- Job: close the inner side of a 165 mm hub-motor wheel and carry one of its two bearings.
- Datum: the wheel's inner face, z = 0, with z pointing into the wheel.
- Hub: 132 mm outside, 120 mm bore, rim face at z = 4; six M3 threads on a 126 mm circle.
- Bearing: 6003 (17 × 35 × 10 mm), from z = −2 to 8. Its outer ring turns with the wheel; its inner ring is 22.8 mm across.
- Encoder ring: 45 mm bore with a 1.6 mm chamfer at the cover end, 62 mm outside, 3.6 mm thick, bonded to the cover with its face at z = 6.6.
- Fixed parts: suspension arm at z = −6.5; a sensor board from radius 23 outward at z = 8.4, with screw heads down to z = 6 at radius 35.
- Load on this bearing: 300 N radial in a sideways skid, 96 N axial.
- Surroundings: mopped floors, dust.
- Quantity: 8,000 a year.

The encoder and the motor's air gap both need the bearing to run true to the hub. I die-cast the cover in A380, which suits 8,000 a year, then turn flange, spigot and bearing seat in one chucking so that they share one axis.

- A 119.96 mm spigot enters the 120 mm bore with 0.04 mm of clearance. It centres the cover, so the six screws only clamp.
- The bearing seat is 34.98 mm, a light press on the turning outer ring. Its boss is 44 mm across, which leaves a 4.5 mm wall and passes inside the encoder ring and the board.
- A lip behind the bearing stops the outer ring. Its 26 mm hole clears the stationary inner ring by 1.6 mm all round. Mop water and dust can enter that gap, and an open 6003 would let them through into the motor, so I specify a 6003-2RS, sealed on both sides and of the same size. Its seals sit in the outer ring and turn with the lip, so the two don't rub.
- The boss stands 4.5 mm out of the wheel, 2 mm short of the arm.
- The web is 3 mm thick, so the 3.6 mm encoder ring on it ends at z = 6.6.

CAD program (FreeCAD, mm):

```python
"""Hub cover. Closes the hub on a spigot and carries the inner bearing."""

import math
import FreeCAD as App
import Part
from FreeCAD import Vector

INNER_BEARING = (17, 22.8, 35, 10)  # 6003-2RS, sealed on both sides: bore, inner ring, outside, width
INNER_BEARING_Z = -2
HUB_D = 132
MAGNET_D = 120
COVER_T = 4
COVER_SCREW_R, COVER_SCREWS = 63, 6
COVER_FLOOR = 3


def polar(r, degrees):
    """A place (x, y) at r from the cover's axis, so many degrees from -y toward +x."""
    return r * math.sin(math.radians(degrees)), -r * math.cos(math.radians(degrees))


def outline(corners):
    """A face in the XZ plane through corners (u, v), or (u, v, radius) where they are rounded."""
    points, runs = [Vector(c[0], 0, c[1]) for c in corners], []
    for k, (corner, p) in enumerate(zip(corners, points)):
        if len(corner) == 2:
            runs.append((p,))
            continue
        a = (points[k - 1] - p).normalize()
        b = (points[(k + 1) % len(points)] - p).normalize()
        r, half = corner[2], a.getAngle(b) / 2
        setback = r / math.tan(half)
        middle = (a + b).normalize() * (r / math.sin(half) - r)
        runs.append((p + a * setback, p + middle, p + b * setback))
    edges = []
    for run, following in zip(runs, runs[1:] + runs[:1]):
        if len(run) == 3:
            edges.append(Part.Arc(*run).toShape())
        if (run[-1] - following[0]).Length > 1e-6:
            edges.append(Part.LineSegment(run[-1], following[0]).toShape())
    return Part.Face(Part.Wire(edges))


def rod(start, way, length, d):
    """A round boss or hole, d across."""
    return Part.makeCylinder(d / 2, length, start, way)


UP = Vector(0, 0, 1)


def cover_screws():
    return [polar(COVER_SCREW_R, k * 360 / COVER_SCREWS) for k in range(COVER_SCREWS)]


def cover_profile():
    seat, spigot, top = INNER_BEARING[2] / 2 - 0.01, MAGNET_D / 2 - 0.02, INNER_BEARING_Z + INNER_BEARING[3]
    nose = [(spigot, COVER_T + 2.5), (spigot - 0.5, COVER_T + 3)]
    mouth = [(seat + 0.5, top), (seat, top - 0.5)]
    return [(13, -4.5), (21.5, -4.5, 1), (22, 0, 1.5), (HUB_D / 2 - 0.2, 0, 1), (HUB_D / 2, COVER_T), (spigot, COVER_T), *nose, (spigot - 3, COVER_T + 3), (spigot - 3.4, COVER_FLOOR, 1),
            (22.4, COVER_FLOOR, 1.5), (22, top), *mouth, (seat, INNER_BEARING_Z), (13.2, INNER_BEARING_Z)]


part = outline(cover_profile()).revolve(Vector(0, 0, 0), UP, 360)
part = part.cut([rod(Vector(x, y, -1), UP, COVER_T + 1, 3.4) for x, y in cover_screws()])

result = part
Part.show(result)
```
